- Job: closes the front and both sides of a bowl dispenser's head, and keeps steam and fingers off the belt and scrolls inside.
- Datum: the bowl throat's axis, with x toward the head's free end, called its front.
- It stands between a floor plate and a top plate, 65 mm apart. Both reach from x = -307 to 165 and y = -160 to 160; their front corners follow this wall.
- A rear sheet closes the rest. It meets this wall at (-307, -160) and (-210, 160).
- Inside, four Ø82 mm scrolls turn at x and y = ±95.5.
- The top plate is clamped through posts of its own, so the wall carries only knocks and wiping.
- The wall lifts off the floor plate with the top plate for service.
- Steam and soup splashes; wiped daily, in sight of guests.
- 100 a year.

Steam, soup and daily wiping call for stainless steel. With no load but knocks, 1.5 mm of 304 is enough, and it welds to the top plate and rear sheet without much distortion.

One strip, laser cut 65 mm high, goes round the front and both sides, so the two seams lie at the back. The two front corners are bent to an inside radius of 45 mm in small steps on the press brake. That leaves no sharp corner to catch a cloth, and still passes the scrolls with 26 mm to spare. Along the sides the gap to the scrolls is 22 mm.

The outer face lies flush with the plates' edges, so the weld to the top plate can be ground smooth. The strip has no holes, and its lower edge simply stands on the floor plate.

CAD program (FreeCAD, mm):

```python
"""Head wall. The z axis is the throat's axis; z = 0 is the underside of the dispenser's foot, 216 mm below the wall's lower edge."""

import math
import FreeCAD as App
import Part
from FreeCAD import Vector

# dispenser
left, right, half = -307, 165, 160
step_x = -210
corner = 45  # inside radius
floor, floor_t, top = 211, 5, 281

SHEET = 1.5  # thickness of the wall

SCROLL_Z = floor + floor_t


def folded(inset):
    """Edges of the wall's path, moved inwards from its outer side."""
    x, y = right - inset, half - inset
    cx, cy = right - SHEET - corner, half - SHEET - corner
    m = (corner + SHEET - inset) * math.sqrt(0.5)
    a = Vector(left, -y, SCROLL_Z)
    b = Vector(cx, -y, SCROLL_Z)
    c = Vector(x, -cy, SCROLL_Z)
    d = Vector(x, cy, SCROLL_Z)
    e = Vector(cx, y, SCROLL_Z)
    f = Vector(step_x, y, SCROLL_Z)
    return [
        Part.LineSegment(a, b).toShape(),
        Part.Arc(b, Vector(cx + m, -cy - m, SCROLL_Z), c).toShape(),
        Part.LineSegment(c, d).toShape(),
        Part.Arc(d, Vector(cx + m, cy + m, SCROLL_Z), e).toShape(),
        Part.LineSegment(e, f).toShape(),
    ]


near = folded(0)
far = folded(SHEET)
ends = [
    Part.makeLine(Vector(step_x, half, SCROLL_Z), Vector(step_x, half - SHEET, SCROLL_Z)),
    Part.makeLine(Vector(left, -half + SHEET, SCROLL_Z), Vector(left, -half, SCROLL_Z)),
]
profile = Part.Wire(near + [ends[0]] + far[::-1] + [ends[1]])
wall = Part.Face(profile).extrude(Vector(0, 0, top - SCROLL_Z))

result = wall
Part.show(result)
```
